At the back of a 25 mm air cylinder, a cover must close the barrel and carry the bumper that stops the piston. Heights count from its outer face, z = 0, towards the piston.

- A retaining ring holds the outer face; the air and an end-stop blow of up to 2.5 kN press the cover against it.
- The seat is 26 mm across and closes to 25 mm by a 30 degree cone that ends at z 4.95. Up to z 1.2 it is widened as a lead-in and cannot seal.
- O-ring: 23 × 1.5.
- Bumper: a ring 19.9 × 12 × 4 with snap beads 20.6 across, standing 2 mm proud, free face at z 6.8.
- An air hole opens in the barrel wall from z 5.3 and must stay free.
- Proof pressure 1.5 MPa; 3,000 a year.

The air hole leaves room for a disc and little else, so the cover is a plain flange 4.8 mm thick, turned from 6061-T6 bar from the piston's side, parted off, faced and anodised.

It is 25.92 mm across, for a sliding fit in the 26 mm seat. A 30 degree cone at its inner edge leads it in and limits how deep it can go, with 0.15 mm to spare so that the retaining ring always finds its groove.

The O-ring groove runs from z 1.3 to 3.3, wholly on the plain part of the seat. Its root of 23.6 mm squeezes the cord by 0.3 mm.

The bumper's pocket is 20 mm across and 2 mm deep, with a 20.8 mm undercut at the floor for the bead. It leaves 2.8 mm of solid metal behind the bumper.

The part in CadQuery (millimetres):

```python
"""Rear cover. Along +Z into the barrel."""

from math import radians, tan
import cadquery as cq

BORE = 25
BREAK = 0.3
LEAD_ANGLE = 30  # of the cone at the inner edge, from the axis
SEAT_D, COVER_D = 26, 25.92
FLANGE_L = 4.8
COVER_ORING_Z, COVER_ORING_ROOT, COVER_ORING_W = 1.3, 23.6, 2  # the groove lies wholly past the seat's lead-in
POCKET_D, POCKET_DEPTH, UNDERCUT_D, UNDERCUT_W = 20, 2, 20.8, 1.3  # the bumper's seat


def half_section(*corners):
    """A closed profile through (diameter, z) corners, to be revolved about Z."""
    return cq.Workplane("XZ").polyline([(d / 2, z) for d, z in corners]).close()


def ring_section(inner, outer, z, width):
    """The half section of a plain ring or groove that begins at z."""
    return half_section((inner, z), (outer, z), (outer, z + width), (inner, z + width))


def flange_section():
    """The flange. Its cone leads it in and limits its depth; the air presses it out against its ring."""
    cone = (COVER_D - BORE) / 2 / tan(radians(LEAD_ANGLE))
    return half_section((0, 0), (COVER_D - 2 * BREAK, 0), (COVER_D, BREAK), (COVER_D, FLANGE_L - cone), (BORE, FLANGE_L), (0, FLANGE_L))


def pocket_section(face_z):
    """The undercut pocket that a bumper snaps into."""
    floor = face_z - POCKET_DEPTH
    return half_section((0, floor), (UNDERCUT_D, floor), (UNDERCUT_D, floor + UNDERCUT_W), (POCKET_D, floor + UNDERCUT_W),
                        (POCKET_D, face_z - BREAK), (POCKET_D + 2 * BREAK, face_z), (0, face_z))


cover = (
    flange_section().revolve()
    .cut(ring_section(COVER_ORING_ROOT, SEAT_D, COVER_ORING_Z, COVER_ORING_W).revolve())
    .cut(pocket_section(FLANGE_L).revolve())
)

result = cover
```
